- Last roof panel of a generator's canopy, at the air-inlet end. Keeps out rain and carries snow, 1 kN/m².
- Datum: x from the welded joint with the next roof panel, y from the centre line, z from the top of the side walls.
- Side walls: outer faces at y = ±800. M8 bolts come up at y = ±758, x = 29, 239, 559, 859 and 1,109. A rubber strip lifts the roof to z = 6. The bolts screw into tapped steel bars, 25 x 8 mm, that are welded on top of the roof's flanges.
- Rear wall: outer face at x = 1,209, top at z = 104, with M8 screws at x = 1,167, y = -400, 0 and 400. Its upper corners are cut at 45 degrees, 50 mm each way measured over the roof. Rubber seals glued inside the roof's end close the joint round these corners, from the roof's flanges up and in to y = ±499.
- Two cross ribs are welded underneath, at x = 0 and 588.
- Sheet comes 1,250 mm wide.
- Yearly: 200.

Snow and the 1,250 mm sheet width settle this panel. It is 2 mm DC01, laser cut and folded, 1,207 mm long, so it comes from one sheet without a seam of its own.

The section follows the rear wall: a flat top, 45-degree shoulders of 50 mm, short upright sides, and flanges turned 60 mm inward that lie on the rubber strips. All the bends run along x. The flanges stiffen the eaves and hide the bolts from the weather.

The widest bay runs from the second rib to the rear wall, about 619 mm. Taken as a strip hinged at both ends, the sheet sees 0.75 x 0.001 x 619² / 2² = 72 N/mm² under snow. The top is flat, so some water will stand on it. With plain screws and a dry joint it would seep in past the three rear screws, whose 9 mm holes go through the top, and where the top lies on the rear wall, between the two rubber seals. So each of these screws has a washer with bonded rubber under its head, and a bead of sealant runs along the wall's top, outside the screws, and joins the ends of the two seals. It is laid just before the roof is bolted down.

Holes are 9 mm for the M8 bolts. The joint at x = 0 lies on a rib, which backs the weld while it is ground flush; powder coating comes after.

CAD program (FreeCAD, mm):

```python
"""Rear roof. x runs from the canopy's front end and z from the ground: the brief's datum lies at x = 2791, y = 0, z = 2044."""

import math

import FreeCAD as App
import Part
from FreeCAD import Vector

LENGTH, WIDTH, HEIGHT = 4000, 1600, 2150
HALF = WIDTH / 2
SHEET = 2
SIDES = (-1, 1)  # near, far
CLEAR = {3: 3.4, 4: 4.5, 5: 5.5, 6: 6.6, 8: 9, 10: 11, 12: 13.5, 16: 17.5, 20: 22}
WALL = 60
BOLT_LINE = 42
EAVE = 2050
CHAMFER = 50
GABLE_TOP = HEIGHT - SHEET
WALL_BOLT_X = (160, 600, 850, 1180, 1400, 1860, 2360, 2820, 3030, 3350, 3650, 3900)  # into skid and roof
GABLE_BOLT_Y = (-400, 0, 400)  # through the flat top, under washers with bonded rubber
RIB_X = (774, 1370, 2018, 2202, 2790, 3378)
ROOF_SEAMS = (RIB_X[0] - SHEET / 2, RIB_X[4] + SHEET / 2)  # panels of 1250 sheet, welded over a rib and ground flush


def outline(x, corners):
    """A polygon across X; the third number rounds that corner."""
    spots = [Vector(x, y, z) for y, z, _ in corners]
    edges, first, last = [], None, None
    for i, spot in enumerate(spots):
        radius = corners[i][2]
        start = end = spot
        if radius:
            back = (spots[i - 1] - spot).normalize()
            ahead = (spots[(i + 1) % len(spots)] - spot).normalize()
            half_angle = back.getAngle(ahead) / 2
            start = spot + back * (radius / math.tan(half_angle))
            end = spot + ahead * (radius / math.tan(half_angle))
            middle = spot + (back + ahead).normalize() * (radius / math.sin(half_angle) - radius)
        if last is None:
            first = start
        else:
            edges.append(Part.LineSegment(last, start).toShape())
        if radius:
            edges.append(Part.Arc(start, middle, end).toShape())
        last = end
    edges.append(Part.LineSegment(last, first).toShape())
    return Part.Face(Part.Wire(edges))


def holes(centres, diameter, start, end):
    return [Part.makeCylinder(diameter / 2, end - start + 2, Vector(x, y, start - 1)) for x, y in centres]


def roof(x0, x1, gable_x):
    inner, outer = SHEET, 2 * SHEET  # bend radii
    shift = SHEET * math.tan(math.pi / 8)  # of the inner corners at the 45 degree bends
    outside = [
        (HALF - WALL, EAVE, 0),
        (HALF, EAVE, outer),
        (HALF, HEIGHT - CHAMFER, outer),
        (HALF - CHAMFER, HEIGHT, outer),
    ]
    inside = [
        (HALF - WALL, EAVE + SHEET, 0),
        (HALF - SHEET, EAVE + SHEET, inner),
        (HALF - SHEET, HEIGHT - CHAMFER - shift, inner),
        (HALF - CHAMFER - shift, GABLE_TOP, inner),
    ]
    outside += [(-y, z, r) for y, z, r in outside[::-1]]
    inside += [(-y, z, r) for y, z, r in inside[::-1]]
    sheet = outline(x0, outside + inside[::-1]).extrude(Vector(x1 - x0, 0, 0))

    wall_bolts = [(x, k * (HALF - BOLT_LINE)) for x in WALL_BOLT_X if x0 < x < x1 for k in SIDES]
    gable_bolts = [(gable_x, y) for y in GABLE_BOLT_Y]
    return sheet.cut(
        holes(wall_bolts, CLEAR[8], EAVE, EAVE + SHEET)
        + holes(gable_bolts, CLEAR[8], GABLE_TOP, HEIGHT)
    )


result = roof(ROOF_SEAMS[1], LENGTH - SHEET, LENGTH - BOLT_LINE)
Part.show(result)
```
